- Fills the middle of a drone's wing behind the equipment bay, and holds two thin bonded skins apart.
- Datum: centreline, trailing edge and chord plane; sizes in mm.
- Side ribs at 112 each side; a former 198 ahead.
- Skins' inner faces: about 20 above and 12 below at the former, closing to about 1.2 each way 16 ahead of the trailing edge.
- A 14 mm spar tube crosses 165 ahead, 2 above the chord plane. The core is lowered on to it.
- On the centreline: a 13 mm bush 74 ahead and a 6 mm drain tube 122 ahead.
- The former lets air through 62 each side, at the underside.
- Air load on the skins: 0.4 kPa. The skins may span 20 unsupported.
- As light as possible; outdoor temperature and height changes.
- 300 a year.

Weight decides this piece. Rigid foam is routed from a slab; the flat rear part of the underside gives it a face to lie on.

Eight slots, 92 by 20 mm, take out about a third of the plan. They are as wide as the skins may span, with 5 mm webs between rows. The middle 24 mm stays solid for the bush and the drain, whose holes have 0.1 mm of glue room all round.

The spar's channel is open below with a round floor of 7.1 mm radius, so the core drops over the tube. Slots shut between two skins would press on the bonds as the air warms or thins. Two channels 9 mm wide therefore run along the underside, 62 mm each side, through all four rows and out to the bay.

The part in CadQuery (millimetres):

```python
"""Centre core. x runs to the left, y aft from the trailing edge. It is drawn on the chord plane, then turned 3.4 degrees about the trailing edge, so that the flat of its underside lies level."""

import math
import cadquery as cq

GLUE = 0.1
SKIN = 0.5
EDGE, RAMP = 0.25, 0.06
TILT = math.degrees(math.atan(RAMP))
UPPER = [(0, 0), (0.006, 0.011), (0.025, 0.024), (0.06, 0.037), (0.12, 0.051), (0.2, 0.061), (0.3, 0.064), (0.45, 0.056), (0.6, 0.038), (0.73, 0.02), (0.84, 0.16 * RAMP)]
LOWER = [(0, 0), (0.006, 0.009), (0.025, 0.018), (0.06, 0.025), (0.12, 0.031), (0.2, 0.035), (0.3, 0.036), (0.42, 0.0335), (0.55, 0.45 * RAMP)]
CENTRE, CHORD = 130, 371
BAY_X, BAY_Y = 112, -198  # the bay between the root ribs, ahead of the rear former
CORE_TAIL = -16
SLOT, SLOT_PITCH = 20, 25  # slots lighten the cores, narrow enough for the skins to span; they run from x to x, row by row from the spar
CENTRE_SLOTS, CENTRE_VENT, VENT_FLOOR = 4 * [[(-104, -12), (12, 104)]], 62, -2
SPAR_D = 14
SPAR_Y = -165
SPAR_Z = 2
LEAD_WAY = 9  # channels in the cores
TAIL_BUSH_Y, TAIL_BUSH_D, DRAIN_Y, DRAIN_D = -74, 13, -122, 6


def foil(x, side, inset):
    """Half a section at x, above (side 1) or below the chord plane, inset from the outer face."""
    shares, chord, out = UPPER if side > 0 else LOWER, CHORD - 2 * SKIN, SKIN - inset
    points = [cq.Vector(SKIN - CHORD + s * chord, side * (h * chord + EDGE * min(1, 8 * s))) for s, h in shares]
    steps, rise, aft = [math.sqrt(s) for s, _ in shares], cq.Vector(0, side), cq.Vector(1, -side * RAMP).normalized()
    ways = [rise, *((b - a).normalized() + (c - b).normalized() for a, b, c in zip(points, points[1:], points[2:])), aft]
    points = [p + cq.Vector(-w.y, w.x).normalized() * (out * side) for p, w in zip(points, ways)]
    tangents = [rise * (points[1].y * side / steps[1]), aft * (2 * steps[-1] * chord)]
    end = -inset
    corner = points[-1] + aft * ((end - points[-1].x) / aft.x)
    return (
        cq.Workplane("YZ", origin=(x, 0, 0))
        .spline(points, tangents=tangents, parameters=steps, scale=False)
        .lineTo(corner.x, corner.y)
        .lineTo(end, 0)
        .close()
        .val()
    )


def core_slots():
    """The lightening slots, as (start, end, y)."""
    return [(start, end, SPAR_Y + k * SLOT_PITCH) for k, row in enumerate(CENTRE_SLOTS, 1) for start, end in row]


def core_plan():
    """The core seen from above, as a block with its slots and holes."""
    base = cq.Workplane("XY", origin=(0, 0, -30))
    plan = base.center(0, (BAY_Y + CORE_TAIL) / 2).rect(2 * BAY_X, CORE_TAIL - BAY_Y).extrude(60)
    for y, d in ((TAIL_BUSH_Y, TAIL_BUSH_D), (DRAIN_Y, DRAIN_D)):
        plan = plan.cut(base.center(0, y).circle(d / 2 + GLUE).extrude(60))
    for start, end, y in core_slots():
        plan = plan.cut(base.center((start + end) / 2, y).slot2D(end - start, SLOT).extrude(60))
    return plan


def core_body():
    inset = SKIN + GLUE
    upper, lower = (cq.Solid.makeLoft([foil(x, side, inset) for x in (-CENTRE, 0, CENTRE)]) for side in (1, -1))
    return cq.Workplane(obj=upper).union(cq.Workplane(obj=lower))


def spar_channel():
    """Open below, with a round floor."""
    r = SPAR_D / 2 + GLUE
    return (
        cq.Workplane("YZ", origin=(-CENTRE, 0, 0))
        .moveTo(SPAR_Y - r, SPAR_Z - 30)
        .lineTo(SPAR_Y - r, SPAR_Z)
        .threePointArc((SPAR_Y, SPAR_Z + r), (SPAR_Y + r, SPAR_Z))
        .lineTo(SPAR_Y + r, SPAR_Z - 30)
        .close()
        .extrude(2 * CENTRE)
    )


def vents():
    """Pockets in the underside of the core. Every slot breathes into the bay through a vent"""
    end = SPAR_Y + len(CENTRE_SLOTS) * SLOT_PITCH
    return (
        cq.Workplane("XY", origin=(0, 0, VENT_FLOOR))
        .pushPoints([(x, (BAY_Y + end) / 2) for x in (CENTRE_VENT, -CENTRE_VENT)])
        .slot2D(end - BAY_Y + LEAD_WAY, LEAD_WAY, 90)
        .extrude(-30)
    )


piece = core_body().intersect(core_plan()).cut(spar_channel()).cut(vents())

result = piece.rotate((0, 0, 0), (1, 0, 0), -TILT)
```
